At a robot's shoulder, one actuator's output shaft carries a second actuator at right angles. This part joins them. The datum is the second actuator's axis Z at its mid-plane; X points to the first.

- Second actuator: two plates with inner faces at Z ±16. Each offers an M2.5 screw at (20.2, 3.2) and holes for 2 mm dowels at (17.2, −5.0) and (9.4, 13.9).
- First actuator: an 8 mm shaft along X, ending at X = 17. The hub on it has its face at X = 24, with M3 threads at Y, Z = ±7.8; three suffice.
- Belts and a clamp run up to X = 13.4 within Z ±10.3. A disc of 13.8 radius turns about Z, between 10.5 and 14.5 from mid-plane.
- Each actuator gives 2.29 N m.

Four a year.

The block has to fit in the strip between moving belts and hub, so its body runs from X = 14.2 to 24. That leaves 0.8 mm to the clamp and 0.4 to the disc. It fills the full 32 mm between the plates and so also spaces them.

Each plate has only one small screw here, too little friction for the second actuator's torque, so dowels carry it. They stand 20.4 mm apart: 2,290 / 20.4 = 112 N, shared by two plates. The far dowel lies over the moving parts, so I reach it with a 5 mm ear at each end and mill out the 22 mm between. The ears' slanted edge stays 14.4 mm from the axis and passes the disc by 0.6.

A clearance bore takes the shaft's end. The hub's screws go in from the belt side, with heads sunk to X = 18, which leaves 6 mm under them.

At four a year I mill it from 6061-T6 and drill both ends in a jig, so that the dowel holes match the plates.

CAD program (FreeCAD, mm):

```python
"""Shoulder block. Takes the place of a side spacer in the abduction actuator, and carries it on the pitch hub."""

import FreeCAD as App
import Part
from FreeCAD import Vector
from math import hypot, sin, tan

SPLAY = 9                                   # each cylinder leans out by this
SHAFT_D = 8
PIN_SLIP = 2.03                             # reamed; a dowel is bonded into one piece and slides into the other
PIN_D = 2
PIN_DEPTH = 4
PLATE_IN = 16
SIDE_LUG = 20.5
END_LUG = 19
CROSSBAR_Y = 42
SPACER_AT = {"air": (SIDE_LUG, 0), "water": (-SIDE_LUG, 0), "tail": (0, -END_LUG), "top": (0, END_LUG), "bar": (0, CROSSBAR_Y)}
SPACER_TAP = 5
DOWELS_AT = [(11.5, 12.3), (16.2, -7.6)]    # they carry the abduction torque into the shoulder block
HUB_HOLES = [(-7.8, -7.8), (7.8, -7.8), (7.8, 7.8), (-7.8, 7.8)]  # the hub's M3 threads; one at Y = 7.8, on the arm that springs as the hub grips the shaft, stays empty
BLOCK_FACE, BLOCK_BACK, BLOCK_H, BLOCK_SEAT = 24, 14.2, 28, 18  # from the abduction axis
BLOCK_EAR_R, BLOCK_EAR_T = 2.4, 5           # an ear at each end reaches the far dowel
LEAD_IN = 0.3
CLEAR = {2: 2.2, 2.5: 2.7, 3: 3.4, 4: 4.5}
PITCH = {2: 0.4, 2.5: 0.45, 3: 0.5, 4: 0.7, 5: 0.8}

X, Z = Vector(1, 0, 0), Vector(0, 0, 1)


def outline(points):
    """A face through (x, y, corner radius)."""
    corners = [Vector(px, py, 0) for px, py, r in points]
    arcs = []
    for i, (px, py, r) in enumerate(points):
        p = corners[i]
        u = (corners[i - 1] - p).normalize()
        v = (corners[(i + 1) % len(corners)] - p).normalize()
        half = u.getAngle(v) / 2
        middle = (u + v).normalize()
        arcs.append((p + u * (r / tan(half)), p + middle * (r / sin(half) - r), p + v * (r / tan(half))))
    edges = []
    for i, (start, middle, end) in enumerate(arcs):
        edges.append(Part.LineSegment(arcs[i - 1][2], start).toShape())
        edges.append(Part.Arc(start, middle, end).toShape())
    return Part.Face(Part.Wire(edges))


def rims(piece, d):
    """The circular edges of that diameter."""
    return [e for e in piece.Edges if isinstance(e.Curve, Part.Circle) and abs(2 * e.Curve.Radius - d) < 1e-6]


def drilled(r, depth, core, end, origin, way):
    """A blind hole from origin along way: radius r to depth, then the drill's room and point."""
    wide = Part.makeCylinder(r, depth, origin, way)
    narrow = Part.makeCylinder(core, end, origin, way)
    point = Part.makeCone(core, 0, 0.6 * core, origin + way * end, way)
    return wide.multiFuse([narrow, point]).removeSplitter()


def dowel_hole(origin, way):
    """Reamed for the dowel; the drill goes a little further."""
    return drilled(PIN_SLIP / 2, PIN_DEPTH, PIN_D / 2 - 0.05, PIN_DEPTH + 0.5, origin, way)


def blind_thread(d, depth, origin, way):
    return drilled(d / 2, depth, (d - PITCH[d]) / 2, depth + 2 * PITCH[d], origin, way)


def block_end(at):
    """A hole of the side plate, as the shoulder block sees it."""
    p = App.Rotation(Z, SPLAY).multVec(Vector(at[0], at[1], 0))
    return p.x, p.y


x, y = block_end(DOWELS_AT[0])
top, clear = y + BLOCK_EAR_R, hypot(x, y) - BLOCK_EAR_R  # the ears' slanted side passes the stop cam
reach = clear * hypot(x, y)
profile = outline([(BLOCK_BACK, -BLOCK_H / 2, 1), (BLOCK_FACE, -BLOCK_H / 2, 1), (BLOCK_FACE, top, 1), ((reach - y * top) / x, top, BLOCK_EAR_R),
                   (BLOCK_BACK, (reach - x * BLOCK_BACK) / y, 4.5)])
block = profile.translated(Vector(0, 0, -PLATE_IN)).extrude(Vector(0, 0, 2 * PLATE_IN))

room = PLATE_IN - BLOCK_EAR_T
block = block.cut(Part.makeBox(2 * BLOCK_BACK, 3 * top, 2 * room, Vector(-BLOCK_BACK, -1.5 * top, -room)))  # room for belts and clamp
block = block.removeSplitter()

start, through = BLOCK_BACK - 1, BLOCK_FACE - BLOCK_BACK + 2
holes = [Part.makeCylinder(SHAFT_D / 2 + 0.1, through, Vector(start, 0, 0), X)]
for hy, hz in HUB_HOLES:
    holes.append(Part.makeCylinder(CLEAR[3] / 2, through, Vector(start, hy, hz), X))
    holes.append(Part.makeCylinder(3, BLOCK_SEAT - start, Vector(start, hy, hz), X))
for hole in holes:
    block = block.cut(hole)
block = block.makeChamfer(LEAD_IN, [e for e in rims(block, SHAFT_D + 0.2) if abs(e.CenterOfMass.x - BLOCK_FACE) < 0.01])

block = block.cut(Part.makeCylinder(PIN_SLIP / 2, 2 * PLATE_IN + 2, Vector(x, y, -PLATE_IN - 1)))
for side in (1, -1):
    inward = Vector(0, 0, -side)
    block = block.cut(blind_thread(2.5, SPACER_TAP, Vector(*block_end(SPACER_AT["air"]), side * PLATE_IN), inward))
    block = block.cut(dowel_hole(Vector(*block_end(DOWELS_AT[1]), side * PLATE_IN), inward))

result = block.removeSplitter()
Part.show(result)
```
